To keep a motorcycle's wheel on its carrier, the rider pushes a bar through one rail, between the spokes and out through the other rail. The holes are 13 mm, and the rails are 127 mm apart inside and 177 mm over their outer faces. It must go in and out by hand, without tools, and be secured by a standard R-clip of 3.2 mm wire made for 12 to 16 mm pins. If a wheel comes to rest on it, it carries 1,112 N at the middle. Muddy gloves and road salt are part of the job. Each carrier has two, so 8,000 a year.

Hole and clip both point to 12 mm: it leaves 1 mm of play in the rails, and the clip fits it. With a wheel on the middle the bending moment is 1,112 x 130 / 4 = 36 N m, or 213 MPa. Boron steel hardened to class 8.8 yields at 640, so a hard knock will not leave the pin bent and stuck.

The shank is 200 mm long. With the clip close to the far rail, the head can stand about 12 mm off the near one, which lets gloved fingers get behind it. The head is 20 mm across and 4 mm thick, small enough to form cold, with a 0.5 mm radius beneath.

The tip has a 1.5 mm chamfer to find the second rail's hole. The clip's cross hole is 3.7 mm, drilled 8 mm from the end. Head and point are formed in one blow, and zinc plating follows hardening.

CAD program (OpenSCAD, mm):

```openscad
// Wheel pin.

$fn = 96;

PIN_D = 12;
PIN_LENGTH = 200;
PIN_HEAD = 20;
PIN_HEAD_H = 4;
PIN_POINT = 1.5;
PIN_EDGE = 0.8;
PIN_HOLE = 3.7;
PIN_HOLE_END = 8;
PIN_ROOT = 0.5;

module profile() {
    shank = [
        [0, -PIN_LENGTH],
        [PIN_D / 2 - PIN_POINT, -PIN_LENGTH],
        [PIN_D / 2, PIN_POINT - PIN_LENGTH]
    ];
    head = [
        [PIN_HEAD / 2, 0],
        [PIN_HEAD / 2, PIN_HEAD_H - PIN_EDGE],
        [PIN_HEAD / 2 - PIN_EDGE, PIN_HEAD_H],
        [0, PIN_HEAD_H]
    ];

    // the root fillet runs round the shank, under the head
    root = [
        for (i = [0:16])
            let (a = 180 - 90 * i / 16)
            [PIN_D / 2 + PIN_ROOT + PIN_ROOT * cos(a), -PIN_ROOT + PIN_ROOT * sin(a)]
    ];

    polygon(concat(shank, root, head));
}

module hole() {
    translate([0, 0, PIN_HOLE_END - PIN_LENGTH])
        rotate([0, 90, 0])
            cylinder(d = PIN_HOLE, h = 2 * PIN_D, center = true);
}

module pin() {
    difference() {
        rotate_extrude() profile();
        hole();
    }
}

pin();
```
